A robot arm stands on this piece, which joins its first joint to a round column. From the column's top face and axis: the column is 150 mm across, with a spigot 115.8 mm wide and 2.5 mm high, M8 threads on a 136 mm circle at 45° to the axes, and two 6 mm dowels on that circle at ±90°, 7 mm proud. The joint's output faces down at 28 mm, with a 50 mm pilot, eight M5 threads on a 68 mm circle and three 5 mm dowels at 0°, 180° and 270°; its body, 110 mm across, starts at 34 mm. The turning shoulder begins at 80 mm. An M20 socket points out at 0°, 26 mm up, and its leads turn in below the joint and go up through its hollow middle. Holding takes 145 N m of tilting, peaks 333 N m. 150 a year.

Nearly every face is round about one axis, so the foot is turned from thick 6061-T6 tube. At 150 a year a casting would still need most of that turning.

An 8 mm floor, from 20 to 28 mm up, carries the joint, screwed from below. Above it, a 112 mm bore clears the joint's body by 1 mm. Below, a 116 mm bore fits over the column's spigot. The outside is 150 mm to a height of 38 mm, then tapers to 121 mm at the top, 79 mm up, leaving 1 mm to the shoulder.

The M8 heads can't be reached from above, so four milled slots 16 mm wide open outward, with seats 14 mm up. The arm turns, so at worst it leans straight away from one screw, which at 333 N m takes about 333/(2 x 0.068) = 2.4 kN, little for M8.

The socket's thread goes into the thick lower wall. Its hole is milled with a flat bottom: only 2 mm of wall stay toward the joint, and a drill's point would break through. A milled way leads its wires down. It cuts only 4 mm into the floor, which stays closed toward the joint. Painted.

CAD program (build123d, mm):

```python
"""Foot."""

import math
from types import SimpleNamespace as Sizes
from build123d import *

UP = (Align.CENTER, Align.CENTER, Align.MIN)
LEAD = 0.5  # lead-in chamfer of bores and spigots
SLIP = 0.1  # of a dowel in the piece that slides on over it: takes up the scatter of the two hole patterns
LINK_SLIP = 0.05  # the same in the links and the tool flange, where both patterns are reamed on the mill
REAM_ROOM = 0.5  # a blind hole is reamed so much deeper than its dowel goes, and drilled as much deeper again
PITCH = {2.5: 0.45, 3: 0.5, 4: 0.7, 5: 0.8, 6: 1, 8: 1.25, 10: 1.5, 20: 1.5, 22: 1.5}
CLEAR = {2.5: 2.9, 3: 3.4, 4: 4.5, 5: 5.5, 6: 6.6, 8: 9, 10: 11}
SHOULDER_H = 220
SHOULDER = Sizes(radius=62, z0=-62, z1=64, r0=22, r1=2, mid=0, neck=135, neck_r=60, hold=58, wall=5.5)
SPLINE_Z = 10
STACK_TOP = -2.5
REAR_WALL = 9
LINK_HOLES = 8
LINK_PINS_AT = (0, 90, 180)  # a link goes on one way only
STANDOFF = 8
ENCODER = Sizes(shaft_end=1.5, tube_end=6, track=5, gap=0.6, lip=1)
GROMMET = Sizes(d=16, free=17.4, h=6, shoulder=3)
LARGE = Sizes(name="Shoulder", gear=32, od=110, pcd=100, m=5, spline=14, pd=81.28, cup=23.8, pilot=90, cup_room=83, boss=52, boss_bore=26, boss_pcd=40,
              flex_m=8, flex_screw=30, flex_tap=17.5, flex_pin=(5, 20), flex_pin_pcd=45, ring_id=60, ring_od=90, ring_b=13, race=74.2, roller=4.9, nip=0.15, bearing_z=52, top=70, face=76,
              flange_d=78, link_pcd=68, link_m=5, link_screw=18, link_pin=(5, 12), link_pilot=50, floor=8, mount_screw=80,
              stator=85, stack=23, ends=5.5, gap_d=63, rotor_bore=51, rim=2.2, barrel=90, wall_z=-32, lead_r=36, lead_d=2, brake_d=68, brake_l=13, brake_nm=2.5,
              motor_nm=(2.4, 4.8), amps=(10.5, 21), rated=137, peak=333, speed=95, grams=(445, 178, 240, 291, 174, 191, 173, 127, 290, 45))
MEDIUM = Sizes(name="Elbow", gear=25, od=85, pcd=75, m=4, spline=10, pd=63.5, cup=21.8, pilot=67, cup_room=65, boss=40, boss_bore=20, boss_pcd=30,
               flex_m=6, flex_screw=25, flex_tap=14.5, flex_pin=(4, 16), flex_pin_pcd=34, ring_id=40, ring_od=65, ring_b=10, race=52, roller=3.8, nip=0.1, bearing_z=45, top=60, face=65,
               flange_d=56, link_pcd=46, link_m=4, link_screw=16, link_pin=(5, 12), link_pilot=32, floor=8, mount_screw=70,
               stator=60, stack=25, ends=4.5, gap_d=43, rotor_bore=33, rim=1.8, barrel=65, wall_z=-33, lead_r=25, lead_d=1.6, brake_d=58, brake_l=12, brake_nm=1.2,
               motor_nm=(1.0, 2.3), amps=(6.5, 15), rated=67, peak=157, speed=150, grams=(210, 84, 110, 170, 76, 111, 93, 67, 180, 30))
SMALL = Sizes(name="Wrist", gear=20, od=70, pcd=62, m=3, spline=7.5, pd=50.8, cup=21.3, pilot=55, cup_room=52, boss=32, boss_bore=16, boss_pcd=24,
              flex_m=4, flex_screw=20, flex_tap=11, flex_pin=(3, 14), flex_pin_pcd=24, ring_id=30, ring_od=55, ring_b=10, race=42.1, roller=3.8, nip=0.1, bearing_z=41, top=55, face=59,
              flange_d=46, link_pcd=38, link_m=4, link_screw=14, link_pin=(4, 10), link_pilot=26, floor=6, mount_screw=60,
              stator=50, stack=14, ends=4, gap_d=35, rotor_bore=26, rim=1.6, barrel=55, wall_z=-22, lead_r=20.5, lead_d=1.4, brake_d=52, brake_l=11, brake_nm=0.5,
              motor_nm=(0.42, 1.2), amps=(4.4, 12.6), rated=29, peak=82, speed=180, grams=(130, 56, 60, 69, 44, 49, 71, 49, 125, 22))
for j in (LARGE, MEDIUM, SMALL):
    j.stack_z = STACK_TOP - j.stack
    j.back = j.wall_z - REAR_WALL
    j.brake_z = j.back - j.brake_l
    j.board_z = j.brake_z - STANDOFF
    j.spline_top = SPLINE_Z + j.spline
    j.boss_z = j.spline_top + j.cup
    j.boss_t = round(0.084 * j.pd, 1)
    j.bearing_top = j.bearing_z + j.ring_b
    j.hub_z = j.bearing_z + 2.1
    j.boss_face = j.boss_z - j.boss_t
    j.flex_pin_in = j.boss_face + j.flex_pin[1] - j.hub_z
    j.flex_pin_hole, j.link_pin_hole = j.flex_pin[0] + SLIP, j.link_pin[0] + LINK_SLIP
    j.shaft_z = (j.brake_z - ENCODER.shaft_end, j.spline_top + 3)
    j.grommet_z = j.face + 2 - GROMMET.h
    j.tube_z = (j.brake_z - ENCODER.tube_end, j.grommet_z - GROMMET.shoulder)
CAP_M = Sizes(d=74, opening=56, pcd=64)
SHOULDER_MODULE = Sizes(body=SHOULDER, joint=LARGE, pitch_z=50, roll_x=116, ring=14, cap=CAP_M, gap=5)
FOOT = Sizes(d=150, skirt=38, top_d=121, h=79, room=116, pcd=136, seat=14, slot=16, socket_z=26, socket_m=20, socket_r=73, socket_face=28, socket_tap=12.5, socket_depth=15)
LEAD_WAY = Sizes(w=14, x=(48, 56), top=24)  # from the socket's back down under the foot's floor, which stays shut toward J1
FOOT.face = SHOULDER_H - SHOULDER_MODULE.roll_x - LARGE.face
RISER_PIN = Sizes(d=6, length=16, pressed=9)
RISER_PIN.hole = RISER_PIN.d + SLIP


def polar(radius, angle):
    return radius * math.cos(math.radians(angle)), radius * math.sin(math.radians(angle))


def circle_of(pcd, count, start=0):
    """The places of a bolt circle."""
    return [polar(pcd / 2, start + 360 * k / count) for k in range(count)]


def half_section(points):
    """The sketch of a turned piece: corners as (diameter, z), or (diameter, z, chamfer)."""
    with BuildSketch(Plane.XZ) as sketch:
        with BuildLine():
            Polyline([(d / 2, z) for d, z in chamfered(points)], close=True)
        make_face()
    return sketch.sketch


def chamfered(points):
    """A half section with each of its chamfers as two corners."""
    out = []
    for before, p, after in zip([points[-1], *points], points, [*points[1:], points[0]]):
        for q in (before, after) if len(p) > 2 else ():
            share = p[2] / math.hypot((q[0] - p[0]) / 2, q[1] - p[1])
            out.append((p[0] + (q[0] - p[0]) * share, p[1] + (q[1] - p[1]) * share))
        out += [p] * (len(p) == 2)
    return out


def rod(d, z0, z1, places=((0, 0),), at=Plane.XY, mode=Mode.ADD):
    """Adds cylinders along the Z of at to the piece being built."""
    with Locations(at):
        with Locations(*[(x, y, min(z0, z1)) for x, y in places]):
            Cylinder(d / 2, abs(z1 - z0), align=UP, mode=mode)


def bore(d, z0, z1, places=((0, 0),), at=Plane.XY):
    rod(d, z0, z1, places, at, Mode.SUBTRACT)


def reamer_drill(d):
    return round(20 * (d - 0.25)) / 20


def dowel_holes(d, z, depth, places=((0, 0),), at=Plane.XY):
    """Blind holes for dowels that go in so deep from the face z; a negative depth goes down."""
    room = math.copysign(REAM_ROOM, depth)
    bore(d, z, z + depth + room, places, at)
    bore(reamer_drill(d), z, z + depth + 2 * room, places, at)


def along_x(x=0, z=0):
    """A frame whose Z runs along X."""
    return Pos(x, 0, z) * Rot(0, 90, 0)


def link_holes(j):
    return circle_of(j.link_pcd, LINK_HOLES, 180 / LINK_HOLES)


def link_pins(j):
    return [polar(j.link_pcd / 2, angle) for angle in LINK_PINS_AT]


FOOT_HOLES, FOOT_PINS = circle_of(FOOT.pcd, 4, 45), circle_of(FOOT.pcd, 2, 90)
FOOT_LINK_PINS = [(x, -y) for x, y in link_pins(LARGE)]  # J1's flange faces down
FOOT_SOCKET = along_x(FOOT.socket_r, FOOT.socket_z)


def foot_section():
    f, j, under = FOOT, LARGE, FOOT.face - LARGE.floor
    return [(f.room, 0, LEAD), (f.d, 0, 1), (f.d, f.skirt, 4), (f.top_d, f.h, 1), (j.od + 2, f.h, LEAD), (j.od + 2, f.face), (j.link_pilot, f.face, LEAD), (j.link_pilot, under), (f.room, under)]


with BuildPart() as foot:
    revolve(half_section(foot_section()), Axis.Z)
    bore(CLEAR[LARGE.link_m], 0, FOOT.face, link_holes(LARGE))
    bore(LARGE.link_pin_hole, 0, FOOT.face, FOOT_LINK_PINS)
    bore(CLEAR[8], 0, FOOT.seat, FOOT_HOLES)
    dowel_holes(RISER_PIN.hole, 0, RISER_PIN.length - RISER_PIN.pressed, FOOT_PINS)
    with BuildSketch(Plane.XY.offset(FOOT.seat)):
        with PolarLocations(FOOT.pcd / 2 + 10, 4, 45):
            SlotCenterToCenter(20, FOOT.slot)
    extrude(amount=FOOT.h, mode=Mode.SUBTRACT)
    bore(FOOT.socket_face, 0, 5, at=FOOT_SOCKET)
    bore(FOOT.socket_m, -FOOT.socket_tap, 0, at=FOOT_SOCKET)
    bore(FOOT.socket_m - PITCH[FOOT.socket_m], -FOOT.socket_depth, 0, at=FOOT_SOCKET)
    with BuildSketch():
        SlotCenterPoint((sum(LEAD_WAY.x) / 2, 0), (LEAD_WAY.x[1], 0), LEAD_WAY.w)
    extrude(amount=LEAD_WAY.top, mode=Mode.SUBTRACT)

result = foot.part
```
